The owner switches a robotic mower on with this key, by finger or glove, and it must also close its own opening in the deck against rain and hose jets. Counting up from the face of a small circuit board that is screwed in under the deck, the switch's plunger ends at 4 mm, the deck's underside lies at 8.5 mm and its top at 11.5 mm, and the opening is 34 x 24 mm with 5 mm corners. The board's screws stand 25 mm to either side of the centre and can press the key against the deck, and 30,000 mowers a year take one each.

If the key itself is elastic, it can be button, return spring and seal in one piece. Silicone stays soft in cold and sun.

A shoulder 2 mm wider than the opening all round lies under the deck. A skirt about 2 mm thick carries it from the board. Free, the shoulder is 9.5 mm high, and the room is 8.5 mm. Screwing the board down therefore squeezes it by 1 mm and seals the opening.

The button fills the opening with 0.2 mm of play a side and, once squeezed in, stands about 3 mm above the deck, where a glove finds it. Its top is 1.5 mm thick and gives under the finger. A 4 mm stem under it ends 5.2 mm above the board while the key is free. The squeeze lowers it by up to 1 mm, which still leaves 0.2 mm over the plunger, so assembly does not hold the switch down.

It is pressed in a closed mould that parts at the shoulder.

The part in CadQuery (millimetres):

```python
"""Power key. z = 0 stands on its board; the shoulder seals under the deck and the stem reaches the switch."""

from math import radians, tan
import cadquery as cq

SHELL = 3
DRAFT = 1
BOARD_T = 1.6
DECK_Z = 227
POWER_KEY_PLAN = (34, 24, 5)  # length, width, corner radius
POWER_BOARD_Z = 213.9


def outline(plan, inset=0.0):
    """The rounded rectangle of the plan, moved inward by inset."""
    length, width, r = plan
    return cq.Sketch().rect(length - 2 * inset, width - 2 * inset).vertices().fillet(r - inset)


def drafted(plan, z0, z1, lean=DRAFT, inset=0.0):
    """An outline drawn from z0 to z1 that narrows on its way by lean; it has its size at z0."""
    end = inset + abs(z1 - z0) * tan(radians(lean))
    low, high = sorted([(z0, inset), (z1, end)])
    return (
        cq.Workplane("XY")
        .placeSketch(
            outline(plan, low[1]).moved(cq.Location(cq.Vector(0, 0, low[0]))),
            outline(plan, high[1]).moved(cq.Location(cq.Vector(0, 0, high[0]))),
        )
        .loft(ruled=True)
    )


def peg(d, z0, z1, lean):
    """A round of diameter d at z0 that narrows toward z1."""
    end = d / 2 - abs(z1 - z0) * tan(radians(lean))
    return (
        cq.Workplane("XZ")
        .polyline([(0, z0), (d / 2, z0), (end, z1), (0, z1)])
        .close()
        .revolve(360, (0, 0), (0, 1))
    )


KEY_SQUEEZE = 1
KEY_SHOULDER = DECK_Z - SHELL - POWER_BOARD_Z - BOARD_T + KEY_SQUEEZE

shoulder = KEY_SHOULDER - KEY_SQUEEZE
key = (
    drafted(POWER_KEY_PLAN, shoulder, shoulder + 7, 2, 0.2)
    .union(drafted(POWER_KEY_PLAN, KEY_SHOULDER, 0, DRAFT, -2))
    .faces(">Z")
    .edges()
    .fillet(1.2)
    .cut(drafted(POWER_KEY_PLAN, shoulder - 1.5, -1, -DRAFT, 0))
    .cut(drafted(POWER_KEY_PLAN, shoulder - 2, shoulder + 5.5, 2, 1.6))
    .union(peg(4, 5.2, shoulder + 6, lean=-2))
)

result = key
```
